Turning in two bearings, this screw moves a Tr14x3 nut through 200 mm and so lifts a care bed. From the rear face of the rear bearing, it carries that 12 mm bore bearing to 15.9 mm, a driving hub of 12.08 mm bore from 19.6 to 53.6 mm with a keyway for a 4 × 4 × 22 mm key, a second 12 mm bearing to 65.6 mm and a 1.2 mm washer that must be backed against 8,000 N of push; 9 mm is free behind the rear bearing, which must also be held against 1,500 N of pull. The nut's rear face must meet a solid stop at 95.1 mm and its front face another, a separate collar, at 369.1 mm, inside a rod of 19 mm bore; torque is 9.6 N m, lubrication is grease for life, and 20,000 are needed a year.

Push and torque act together in the thread's 10.4 mm run-in groove. There, 94 MPa of compression and 43 MPa of shear combine to about 120 MPa, which C45 carries without heat treatment. The screw is turned from 16 mm bar, and the thread is cut and polished because a plastic nut would wear on a rough flank.

The bar's own 16 mm diameter remains as a collar between the journals and the thread. Its rear face backs the washer against the push, and its front face is the nut's rear stop, so neither needs another part.

The journal is 12.005 mm at the bearings and slightly smaller between them, so the front bearing passes freely from one seat to the other. A milled keyway takes the 4 mm key. Behind the bearing, an M10x1 thread for a thin lock nut takes the pull. The front end is tapped M6, 13 mm deep, for the stop collar.

The part in CadQuery (millimetres):

```python
"""Lead screw, along Z from its rear end; the rear bearing's rear face lies at z = 7.4."""

from math import radians, tan
import cadquery as cq

WHEEL_X, WHEEL_W = 43, 14
TUBE_X = 112
TRIP = 3.5
OVERRUN = 2
CLIP_Z = 3.8
CLIP_T = 1.2
STROKE = 200
ROD_IN = -45
NUT_L = 70
NUT_X = TUBE_X + CLIP_Z + CLIP_T - TRIP - ROD_IN
ROD_OUT = ROD_IN + STROKE
HARD_STOPS = (ROD_IN - OVERRUN, ROD_OUT + OVERRUN)
SCREW_D = 14
LEAD = 3
ROOT_D = 10.5
ROOT_FLAT = 1.05
SCREW_X = 9
SHANK_D = 16
LOCK_D = 10
SEAT_GRIP = 0.005
FEATHER_Z = 43
FEATHER_L = 22
FEATHER_W = 4
FEATHER_SEAT = 3.5
END_THREAD = 6
END_TAPPED = 13
END_DRILLED = 17.5
BEARING_X = 70
MAIN = (12, 37, 12)
TAIL = (12, 32, 15.9)
SHIM_T = 1.2
WASHER_T = 2.5
HUB_X = WHEEL_X - WHEEL_W / 2
TAIL_X = HUB_X - WASHER_T - SHIM_T - TAIL[2]
SHOULDER_Z = BEARING_X + MAIN[2] + SHIM_T - SCREW_X
STOP_Z, SCREW_L = NUT_X + HARD_STOPS[0] - SCREW_X, NUT_X + NUT_L + HARD_STOPS[1] - SCREW_X


def turned(*outline):
    """A body of revolution about Z from (diameter, z) corners."""
    return (
        cq.Workplane("XZ")
        .polyline([(d / 2, z) for d, z in outline])
        .close()
        .revolve(360, (0, 0, 0), (0, 1, 0))
    )


def sleeve(bore, d, length):
    return turned((bore, 0), (d, 0), (d, length), (bore, length))


def shaft(outline, *grooves):
    """A solid round from (diameter, z) corners, with grooves (diameter, from, to)."""
    body = turned((0, outline[0][1]), *outline, (0, outline[-1][1]))
    for d, start, end in grooves:
        body = body.cut(sleeve(d, 2 * d, end - start).translate((0, 0, start)))
    return body


def thread_grooves(floor_d, mouth_d, flat, angle, lead, start, turns):
    """The turns of a right-hand groove whose middle crosses +X at z = start."""
    wide = flat + abs(mouth_d - floor_d) * tan(radians(angle))
    corners = [(floor_d, -flat), (mouth_d, -wide), (mouth_d, wide), (floor_d, flat)]
    section = cq.Wire.makePolygon([cq.Vector(d / 2, 0, w / 2) for d, w in corners], close=True)
    helix = cq.Wire.makeHelix(lead, lead, floor_d / 2)
    turn = cq.Solid.sweep(section, [], helix, makeSolid=True, isFrenet=True)
    return cq.Workplane().newObject(
        [turn.moved(cq.Location(cq.Vector(0, 0, start + k * lead))) for k in range(turns)]
    )


SEAT_D, TAIL_Z, MAIN_Z, THREAD_FROM = MAIN[0] + SEAT_GRIP, TAIL_X - SCREW_X, BEARING_X - SCREW_X, STOP_Z + 5
JOURNAL_OUTLINE = [(LOCK_D - 1.6, 0), (LOCK_D, 0.8), (LOCK_D, TAIL_Z + 2), (SEAT_D - 1, TAIL_Z + 2), (SEAT_D, TAIL_Z + 2.5),
                   (SEAT_D, SHOULDER_Z), (SHANK_D, SHOULDER_Z)]
CREST_OUTLINE = [(SHANK_D, STOP_Z + 1), (SCREW_D, STOP_Z + 1), (SCREW_D, SCREW_L - 0.5), (SCREW_D - 1, SCREW_L)]
LOCK_RELIEF, SEAT_RELIEF = (LOCK_D - 1.5, TAIL_Z, TAIL_Z + 2), (MAIN[0] - 0.02, TAIL_Z + TAIL[2], MAIN_Z)
SCREW_RELIEF = (ROOT_D - 0.1, STOP_Z, THREAD_FROM)
THREAD_START = STOP_Z + LEAD + (LEAD / 2 - HARD_STOPS[0]) % LEAD


def make_feather_key():
    return (
        cq.Workplane("YZ")
        .workplane(offset=FEATHER_SEAT)
        .center(0, FEATHER_Z)
        .slot2D(FEATHER_L, FEATHER_W, 90)
        .extrude(FEATHER_W)
    )


end_hole = turned(
    (0, 0),
    (END_THREAD, 0),
    (END_THREAD, -END_TAPPED),
    (END_THREAD - 1, -END_TAPPED),
    (END_THREAD - 1, 1.5 - END_DRILLED),
    (0, -END_DRILLED),
).translate((0, 0, SCREW_L))

# Too long for the thread roller, so the thread is cut, with a run-out, and polished
screw = (
    shaft(JOURNAL_OUTLINE + CREST_OUTLINE, LOCK_RELIEF, SEAT_RELIEF, SCREW_RELIEF)
    .cut(make_feather_key())
    .cut(end_hole)
    .cut(thread_grooves(ROOT_D, SCREW_D + 0.5, ROOT_FLAT, 15, LEAD, THREAD_START, int((SCREW_L - THREAD_START) / LEAD) + 2))
)

result = screw
```
